At each end of a furnace's cabinet, a rail joins the tops of two 35 mm square corner posts that stand 410 mm apart. The frame is permanent. A 2 mm deck lies on the rail, and on the deck stands the support for one end of the work tube.

The support's foot is held by four M5 screws from above. From the rail's middle they lie ±9.5 mm across it and ±63 mm along it, and the deck has an 11 mm hole round each. The support is loosened to centre the tube, so the threads must last. The rail's inside cannot be reached.

The load is about 18 kg: 11 of flange, cap and fittings, 3 of tube, 3 of charge and 1 of support. That is 18 × 9.81 = 177 N, near the rail's middle. Make 80 a year.

Threads are the main question here. A 2 mm tube wall would give an M5 screw only 2 / 0.8 = 2.5 turns, and no nut can be held inside. The rail therefore has four 7 mm holes for M5 blind rivet nuts, which are set from above.

It is sawn from 35 × 35 × 2 mm S235 square tube, 410 mm long, and MIG welded between the posts. The nuts' 10 mm heads reach 9.5 + 5 = 14.5 mm from the middle, which is just where the flat ends and the 3 mm corner begins. The heads are 1 mm high and sit inside the deck's holes, so the support rests on the deck and not on the nuts.

Bending is slight: 177 × 410 / 4 = 18 N m, less than 10 MPa even across two holes. Before the nuts go in, the holes also vent the tube for welding.

The model, in FreeCAD:

```python
"""End rail, drawn along Z about its middle; the +X wall, with the holes, is its top in the furnace."""

import FreeCAD as App
import Part
from FreeCAD import Vector

SIDES = (-1, 1)
RIVET_NUT_HOLE = 7
CABINET_W = 480
BOX, BOX_WALL, BOX_R = 35, 2, 3  # square tube
END_OPENING = CABINET_W - 2 * BOX
FOOT_PLATE_HOLES = (19, 126)


def grid(pitches):
    """The four corners of a hole pattern."""
    return [(i * pitches[0] / 2, j * pitches[1] / 2) for i in SIDES for j in SIDES]


def rounded_bar(width, radius, length):
    """A square bar along Z, centred on the origin, with rounded long edges."""
    bar = Part.makeBox(width, width, length, Vector(-width / 2, -width / 2, -length / 2))
    long_edges = [e for e in bar.Edges if e.BoundBox.ZLength > length / 2]
    return bar.makeFillet(radius, long_edges)


def drill(shape, spots, d, depth, x):
    """Round holes at (y, z) spots of the plane at x, reaching depth to both sides of it."""
    drills = [
        Part.makeCylinder(d / 2, 2 * depth, Vector(x - depth, y, z), Vector(1, 0, 0))
        for y, z in spots
    ]
    return shape.cut(drills)


length = END_OPENING
holes = grid(FOOT_PLATE_HOLES)
d = RIVET_NUT_HOLE

tube = rounded_bar(BOX, BOX_R, length).cut(
    rounded_bar(BOX - 2 * BOX_WALL, BOX_R - BOX_WALL, length)
)
tube = drill(tube, holes, d, 2 * BOX_WALL, BOX / 2)

result = tube
Part.show(result)
```
